This is the crank frame of a hand brace for wood. It joins the chuck's housing to the head and carries the turning grip. 4,000 a year.

Distances are from the spindle axis unless stated.
- Chuck end: a rod square to the spindle, in an 11.05 mm socket with its floor at 38.5 mm and its mouth at 53 mm. A 3 mm cross pin at 49 mm leans 45 degrees to the spindle.
- Grip: 30 mm thick, parallel to the spindle. With its collars it needs 78.8 mm of straight 11 mm rod. The collars go on over the chuck end and pass bends of 18 mm centreline radius.
- The grip must swing inside 260 mm, and 200 N on it must give 18 N m.
- Head end, on the spindle axis: parts with 9.5 mm bores stack 33.5 mm from a shoulder, with 0.2 mm play before an E-clip DIN 6799-8. Space ends at 39.5 mm.
- Load: 400 N along the axis, with 18 N m.
- Damp sheds.

The gap and the hand force put the throw between 90 and 115 mm. I use 101.6 mm, the trade's 8 inch sweep.

Thrust then bends the outer leg with 400 x 0.1016 = 40.6 N m. That is 311 MPa in an 11 mm rod, and about 400 MPa inside an 18 mm bend. Annealed C45 would yield, so the rod is bent soft, then hardened and tempered to 28 HRC and nickel plated.

Both bends beside the grip have an 18 mm radius. That lets the collars pass and leaves 81.9 mm of straight leg for the 78.8 mm stack. The rear arm slopes 10 degrees and the last bend has a 25 mm radius.

At the head end the rod steps down to a 9.4 mm journal, 37 mm long, and the step is the thrust shoulder. The clip groove is 8 mm in diameter and 1.05 mm wide, and starts 33.7 mm from the shoulder. The chuck end stops 0.3 mm short of the socket's floor, and both ends are chamfered for assembly.

The part in CadQuery (millimetres):

```python
"""Bow."""

from math import cos, radians, sin, tan
import cadquery as cq

PLAY, END_PLAY, EDGE = 0.05, 0.2, 0.4
THROW, ROD_D, SLANT = 101.6, 11, 10
BEND_RADII = (18, 18, 25)
ARM_Z, CORNER_Z, SHOULDER_Z = 13, -102, -164
JOURNAL_D = 9.4
JOURNAL_L = 37
BOW_X = 38.8
CLIP_GROOVE_D = 8
CLIP_T = 1
HEAD_AT = 23.5
QUILL_SPIGOT_L = 10
CLIP_AT = HEAD_AT + QUILL_SPIGOT_L + END_PLAY
PIN_D = 3
FRAME_PIN_X = 49
FRAME_PIN_LEAN = 45
CAP_D = 20.5


def step(start, length, angle):
    return start[0] + length * cos(radians(angle)), start[1] + length * sin(radians(angle))


# distance from each corner of the path to the ends of its bend
BEND_1 = BEND_RADII[0]
BEND_2, BEND_3 = (r * tan(radians(90 - SLANT) / 2) for r in BEND_RADII[1:])
LOW_CORNER = (0, CORNER_Z - THROW * tan(radians(SLANT)))

BOW_PATH = (
    cq.Workplane("XZ")
    .moveTo(BOW_X, ARM_Z)
    .lineTo(THROW - BEND_1, ARM_Z)
    .tangentArcPoint((THROW, ARM_Z - BEND_1), relative=False)
    .lineTo(THROW, CORNER_Z + BEND_2)
    .tangentArcPoint(step((THROW, CORNER_Z), BEND_2, 180 + SLANT), relative=False)
    .lineTo(*step(LOW_CORNER, BEND_3, SLANT))
    .tangentArcPoint((0, LOW_CORNER[1] - BEND_3), relative=False)
    .lineTo(0, SHOULDER_Z)
)
FRAME_PIN_PLANE = cq.Plane(
    origin=(FRAME_PIN_X, 0, ARM_Z),
    xDir=(1, 0, 0),
    normal=(0, *step((0, 0), 1, -FRAME_PIN_LEAN)),
)

bow = cq.Workplane("YZ", origin=(BOW_X, 0, ARM_Z)).circle(ROD_D / 2).sweep(BOW_PATH)
journal = (
    cq.Workplane("XY", origin=(0, 0, SHOULDER_Z))
    .circle(JOURNAL_D / 2)
    .extrude(-JOURNAL_L)
    .edges("<Z")
    .chamfer(EDGE)
)
bow = (
    bow.edges(cq.selectors.NearestToPointSelector((BOW_X, 0, ARM_Z)))
    .chamfer(EDGE)
    .union(journal)
)

clip_groove = (
    cq.Workplane("XY", origin=(0, 0, SHOULDER_Z - CLIP_AT))
    .circle(ROD_D / 2)
    .circle(CLIP_GROOVE_D / 2)
    .extrude(-CLIP_T - PLAY)
)
frame_pin_hole = cq.Workplane(FRAME_PIN_PLANE).circle(PIN_D / 2).extrude(CAP_D / 2, both=True)

result = bow.cut(clip_groove).cut(frame_pin_hole)
```
